- Snaps a link onto an 8 mm ball (DIN 71803), by hand.
- Datum: the ball's centre. The link runs along x; the ball's neck, 3.6 mm thick, points to -z, and its collar begins to widen about 6 mm down.
- Rod: 4 mm thick, starting at x 6.5, with a groove 1.5 mm wide and 0.3 mm deep at x 13. A narrower waist from x 19.5 stays bare.
- Push-on force: 100 N at most. It must stay on with 25 N in any direction.
- Tilt on the ball: 15° each way.
- Handling load along the rod: 80 N.
- Greased once, no boot; -40 to +95 °C, spray and grit.
- Two per sensor, 600,000 a year.

Snapping on asks for a springy, slippery plastic: acetal, moulded straight over the rod's end.

A full ring-shaped lip would have to stretch all round to pass the ball. Instead, two barbs 2.5 mm wide stand opposite each other across the rod, 7.6 mm apart. Elsewhere the mouth is open to 8.6 mm, so the ring can go oval. I estimate 60 to 90 N to push it on and 70 to 105 N to pull it off, both to be tested. Those are for room temperature: at +95 °C acetal keeps only about a third of its stiffness, so the pull-off falls to some 23 to 35 N. The throat also grows by about 0.05 mm, out of a catch of 0.4 mm across the ball, which leaves some 20 to 31 N. The 25 N isn't sure in the heat, and the pull-off must be tested there too. If it falls short, the throat must close to 7.5 mm. That adds about a quarter to both forces at room temperature: the weakest socket then holds some 26 N in the heat, and one that fell short, which took at most 74 N to push on, takes at most some 92 N. The barbs catch by only 0.2 mm a side, so the throat needs close control.

The seat is 8.1 mm across, a running fit for the greased ball. The ring is 11.4 mm outside and ends 4.5 mm below the ball's centre, short of the collar when tilted.

The shank, 9 mm across with flats at 7.8 mm, covers the rod to x 16 and fills its groove.

The model, in CadQuery:

```python
"""Socket."""

from math import sqrt
import cadquery as cq

BALL_D = 8
LINK_L, ROD_D, WAIST_D, WAIST_X = 57, 4, 3.4, 8
WAIST_L = 1.9  # as wide as a groove can be rolled
ROD_L, GRIP_L, GRIP_X = 44, 1.5, 15.5  # a groove and a knurl (drawn plain) hold each end in its socket
SOCKET_R, SOCKET_DEEP, SHANK_D, SHANK_FLATS, SHANK_L = 5.7, 4.5, 9, 7.8, 16
SEAT_D = BALL_D + 0.1  # a greased running fit; a spring inside the sensor takes up its play
THROAT_D, BARB_W, BARB_LAND = 7.6, 2.5, 0.4  # two barbs: the ring goes oval over the ball, with a push of 60 to 90 N
SOCKET_MOUTH = 8.6  # wider than the ball, so that the ring strips off its pin unstretched


def make_link_rod():
    rod = cq.Workplane("XY").cylinder(ROD_L, ROD_D / 2).faces("|Z").edges().chamfer(0.3)
    for at, long in ((WAIST_X, WAIST_L), (GRIP_X, GRIP_L)):
        for z in (at, -at):
            groove = (
                cq.Workplane("XY", origin=(0, 0, z - long / 2))
                .circle(WAIST_D / 2 + 1)
                .circle(WAIST_D / 2)
                .extrude(long)
            )
            rod = rod.cut(groove)
    return rod


def socket_body():
    """A socket about its ball's centre, open to -z, before the rod takes its room."""
    throat = sqrt(SEAT_D**2 - THROAT_D**2) / 2
    shank = (
        cq.Workplane("YZ")
        .circle(SHANK_D / 2)
        .extrude(SHANK_L)
        .intersect(cq.Workplane("YZ").rect(SHANK_D + 1, SHANK_FLATS).extrude(SHANK_L))
        .edges("|X")
        .filter(lambda e: abs(e.Center().z) > 1)
        .fillet(2)
    )
    gate_pad = cq.Workplane("YZ").circle(1.5).extrude(-SOCKET_R - 0.2)
    head = (
        cq.Workplane("XZ")
        .moveTo(0, SOCKET_R)
        .threePointArc((SOCKET_R / sqrt(2), SOCKET_R / sqrt(2)), (SOCKET_R, 0))
        .lineTo(SOCKET_R - 0.1, -SOCKET_DEEP)
        .lineTo(0, -SOCKET_DEEP)
        .close()
        .revolve(360, (0, 0, 0), (0, 1, 0))
        .faces("<Z")
        .edges()
        .fillet(0.3)
    )
    # seat, throat and lead-in
    seat = (
        cq.Workplane("XZ")
        .moveTo(0, SEAT_D / 2)
        .lineTo(0, -SOCKET_DEEP)
        .lineTo(SOCKET_MOUTH / 2 + 0.1, -SOCKET_DEEP)
        .lineTo(THROAT_D / 2, -throat - BARB_LAND)
        .lineTo(THROAT_D / 2, -throat)
        .threePointArc((SEAT_D / 2, 0), (0, SEAT_D / 2))
        .close()
        .revolve(360, (0, 0, 0), (0, 1, 0))
    )
    # the throat is relieved but for two barbs, across the rod
    relief = (
        cq.Workplane("XZ")
        .moveTo(0, 0)
        .lineTo(0, -SOCKET_DEEP)
        .lineTo(SOCKET_MOUTH / 2, -SOCKET_DEEP)
        .lineTo(SOCKET_MOUTH / 2 - 0.05, -throat)
        .lineTo(BALL_D / 2, 0)
        .close()
        .revolve(360, (0, 0, 0), (0, 1, 0))
        .cut(cq.Workplane("XY").box(BARB_W, 2 * SOCKET_R, 2 * SOCKET_R))
    )
    return head.union(shank).union(gate_pad).cut(seat).cut(relief)


rod = make_link_rod().rotate((0, 0, 0), (0, 1, 0), 90).translate((LINK_L / 2, 0, 0))

result = socket_body().cut(rod)
```
